A welding boom slides on two guide rails fixed to its back. Please design what goes between rail and boom.

The boom is a steel tube with 6 mm walls, 1,020 mm long and 180 mm high. The rails run along it, 110 mm apart. Each is 20 mm wide, 17.5 high and 990 long, held by M5 screws every 60 mm, the outer ones 15 mm from its ends. The screws reach 7 mm beyond the rail's underside.

The rails must be straight and parallel, though the tube is not. The rails hold the boom up: its 700 N hangs on them sideways, across their width. Each guide block sees less than 1 kN. Bellows keep the dust off. Quantity: 40 a year.

Milling the tube itself would thin a 6 mm wall, and 6 mm is too short for the screws. So a strip of S235 bar, 990 × 30 mm, is welded on, and its seat is milled afterwards in one clamping with the second strip's. That removes both the tube's and the weld's errors.

The finished seat is 8 mm thick and has 17 M5 threads right through, enough for the 7 mm of screw.

Along one edge stands a shoulder, 5 mm wide and 3.5 mm high. The rail is pushed against it, which sets it straight without measuring. With the shoulder above the rail, the boom's 700 N rests on it and not on the screws' friction. The pad is painted with the boom, its seat, shoulder and threads masked: the rail must lie on bare steel.

The part in CadQuery (millimetres):

```python
"""Boom rail pad, lying on the face that is welded to the boom; on the boom, +Y is up."""

import cadquery as cq


def row(length, pitch):
    """Evenly spaced places about the middle of a length."""
    count = int((length - 30) // pitch)
    return [pitch * (k - count / 2) for k in range(count + 1)]


RAIL = {25: (23, 22, 6, 9, 60), 20: (20, 17.5, 5, 8.5, 60), 15: (15, 10, 3, 4.5, 40)}
SHOULDER = 3.5  # the datum edge beside a rail's seat
RAIL_PAD_T = 8
BOOM_PAD = 30
BEAM_Y = (-605, 415)
BEAM_L = BEAM_Y[1] - BEAM_Y[0]
BOOM_RAIL_L = BEAM_L - 30


def rail_holes(size, length):
    return [(x, 0) for x in row(length if size > 15 else length + 10, RAIL[size][4])]


def rail_seat(size, length, width, t):
    """A pad's seat, with the shoulder toward +Y that its rail is pushed against."""
    edge = RAIL[size][0] / 2
    return (
        cq.Workplane("YZ")
        .polyline([
            (-width / 2, 0),
            (width / 2, 0),
            (width / 2, t + SHOULDER),
            (edge, t + SHOULDER),
            (edge, t),
            (-width / 2, t),
        ])
        .close()
        .extrude(length / 2, both=True)
    )


size = 20
length = BOOM_RAIL_L
width = BOOM_PAD

result = (
    rail_seat(size, length, width, RAIL_PAD_T)
    .copyWorkplane(cq.Workplane("XY", origin=(0, 0, RAIL_PAD_T)))
    .pushPoints(rail_holes(size, length))
    .hole(RAIL[size][2], RAIL_PAD_T)
)
```
